Twelve small supports hold the plastic skirt of a patrol robot to its steel floor plate, which makes 720 a year. With the plate's top face as datum, the skirt's M4 screw comes in from outside at a height of 21.5 mm, where the skirt's inner face has a radius of 335 mm and leans outward by about 4 degrees toward the top; the plate ends at a radius of 318 mm and has two M4 threads, 18 mm apart, 28 mm inside the skirt's face. A shoe or a suitcase may push inward on the screw with 200 N. Nothing may stand higher than 33 mm, because the battery slides out above, and once the skirt is on, nobody can reach behind it.

An angle does this job: a foot on the plate and a leg against the skirt, folded from 3.04 mm S355 sheet, 32 mm wide, and zinc plated. The leg leans with the skirt, so the shell seats flat, and it ends 9 mm beyond the screw, just under 31 mm high.

The push bends the foot at its screw line with 200 × 21.5 = 4.3 N m. Two 4.5 mm holes leave 23 mm of width there, so the stress is 4,300 / (23 × 3.04²/6) = 121 MPa, about a third of yield. Sheet of 1.9 mm would see 311 MPa, too close to it. Since the leg is so short, it keeps the full width of the foot and needs no taper.

The leg has a 5.4 mm hole for a pressed-in M4 clinch nut, so the skirt's screw is driven from outside with nothing to hold behind.

The model, in build123d:

```python
"""Skirt bracket."""

import math
from functools import cache
from build123d import *

SKIN = [(340, 160), (337, 360), (330, 530), (317, 700), (304, 820), (288, 930), (266, 1037), (250, 1095), (228, 1150), (196, 1205), (160, 1246), (88, 1285), (0, 1300)]
SKIRT = [(318, 85), (326, 92), (331, 103), (335, 122), (338, 152), (341, 195)]
WALL = 4
SKIRT_TOP = 179


def both(bearing, z):
    return [(bearing, z), (-bearing, z)]


def four(bearing, z):
    return both(bearing, z) + both(180 - bearing, z)


BASE_Z = 135
BASE_T = 12.7
BASE_TOP = BASE_Z + BASE_T
DECK_T = 6.35
LOWER_Z = 507
UPPER_Z = 680
LOWER_TOP = LOWER_Z + DECK_T
UPPER_TOP = UPPER_Z + DECK_T
SHEET_T, BEND_R = 1.9, 2
BRACKET_T, BRACKET_R, BRACKET_W, BRACKET_END, BRACKET_EDGE = 3.04, 6, 20, 9, 7
BRACKETS = {
    "Foot bracket": (BASE_TOP, 1, 38, four(39, 206) + four(49, 206), 44),
    "Belly bracket": (LOWER_Z, -1, 86, both(23, 421), 60),
    "Side bracket": (LOWER_Z, -1, 42, four(46, 472), 32),
    "Waist bracket": (LOWER_TOP, 1, 28, four(69, 547) + both(134, 547), 32),
    "Chest bracket": (UPPER_TOP, 1, 28, four(69, 721), 32),
    "Skirt bracket": (BASE_TOP, 1, 28, four(12, 169) + four(31, 169) + four(76, 169), 32),
}
CRANKED = ("Belly bracket", "Foot bracket")  # these two are bent twice, the skirt bracket only once
FAR = 450


@cache
def meridian(skirt=False):
    if skirt:
        return Edge.make_spline([Vector(*p) for p in SKIRT])
    return Edge.make_spline([Vector(*p) for p in SKIN], tangents=[Vector(-0.01, 1), Vector(-1, 0)])


def crossing(value, low=0.0, high=1.0):
    """Where a value that is negative at low and positive at high passes zero."""
    for _ in range(30):
        middle = (low + high) / 2
        low, high = (middle, high) if value(middle) < 0 else (low, middle)
    return high


@cache
def skin_at(z):
    """The skin's radius at a height, and how far it leans inward there."""
    curve = meridian(z < SKIRT_TOP)
    t = crossing(lambda t: (curve @ t).Y - z)
    return (curve @ t).X, math.degrees(math.asin(-(curve % t).X))


def on_skin(bearing, z, depth=0.0):
    """A place at a depth under the skin, with its z axis pointing out."""
    radius, lean = skin_at(z)
    return Rot(0, 0, bearing) * Pos(0, -radius, z) * Rot(90 - lean, 0, 0) * Pos(0, 0, -depth)


def inside_skin(bearing, z, width):
    """Where something flat of that width seats on the hollow inside of a shell."""
    radius, lean = skin_at(z)
    return on_skin(bearing, z, WALL + width**2 / (8 * (radius / math.cos(math.radians(lean)) - WALL)))


def grid(x, y, centre=(0, 0)):
    return [(centre[0] + s * x / 2, centre[1] + t * y / 2) for t in ((-1, 1) if y else (0,)) for s in ((-1, 1) if x else (0,))]


def bracket_seat(name, bearing, z):
    return inside_skin(bearing, z, BRACKET_W if name in CRANKED else BRACKETS[name][4])


def bracket_holes(name):
    _, _, reach, _, foot = BRACKETS[name]
    return grid(0, foot - 2 * BRACKET_EDGE, (-reach, 0))


def circles(*sizes):
    """A sketch of holes from pairs of a diameter and its places."""
    with BuildSketch() as holes:
        for d, spots in sizes:
            with Locations(*spots):
                Circle(d / 2)
    return holes.sketch


def strip(path, width, thickness=SHEET_T, radius=BEND_R):
    """Sheet bent along a path of (x, z) corners; the metal lies to the left of the path."""
    points = [Vector(*p) for p in path]
    ways = [(b - a).normalized() for a, b in zip(points, points[1:])]
    other = [p + (a + b).rotate(Axis.Z, 90) * thickness / (1 + a.dot(b)) for p, a, b in zip(points, ways[:1] + ways, ways + ways[-1:])]
    with BuildPart() as bent:
        with BuildSketch(Plane.XZ) as section:
            Polygon(*points, *reversed(other), align=None)
            for p, q, a, b in zip(points[1:], other[1:], ways, ways[1:]):
                outer, inner = (p, q) if a.cross(b).Z > 0 else (q, p)
                fillet(section.vertices().sort_by_distance(inner)[0], radius)
                fillet(section.vertices().sort_by_distance(outer)[0], radius + thickness)
        extrude(amount=width / 2, both=True)
    return bent.part


def bracket_eye(name):
    """The screw's place on the outer face of a bracket's leg."""
    face, way, _, ((_, z), *_), _ = BRACKETS[name]
    return Pos(0, 0, abs(bracket_seat(name, 0, z).position.Z - face)) * Rot(0, 90 - way * skin_at(z)[1], 0)


def bracket_path(name):
    eye, tip = bracket_eye(name).position, (bracket_eye(name) * Pos(-BRACKET_END, 0)).position
    reach, knee = BRACKETS[name][2], (bracket_eye(name) * Pos(16, 0)).position
    corners = [(20 - reach, 0), (knee.X, knee.Z)] if name in CRANKED else [(-tip.X * eye.Z / (tip.Z - eye.Z), 0)]
    return [(-reach - BRACKET_END, 0), *corners, (tip.X, tip.Z)]


name = "Skirt bracket"

_, _, reach, _, foot = BRACKETS[name]
heel, top = (Vector(x, 0, z) for x, z in bracket_path(name)[1:3])
flank = [(-FAR, foot / 2), (2 * BRACKET_R, foot / 2), ((top - heel).length - BRACKET_END, BRACKET_W / 2), (FAR, BRACKET_W / 2)]
with BuildPart() as angle:
    add(strip(bracket_path(name), foot, BRACKET_T, BRACKET_R))
    if name != "Skirt bracket":
        with BuildSketch(Plane(heel, top - heel, (top - heel).cross(Vector(0, 1, 0)))):
            Polygon(*[(x, -y) for x, y in flank], *reversed(flank), align=None)
        extrude(amount=FAR, both=True, mode=Mode.INTERSECT)
    extrude(circles((4.5, bracket_holes(name))), amount=BRACKET_T, mode=Mode.SUBTRACT)
    with Locations(bracket_eye(name)):
        Hole(2.7, 2 * BRACKET_T)

result = angle.part
```
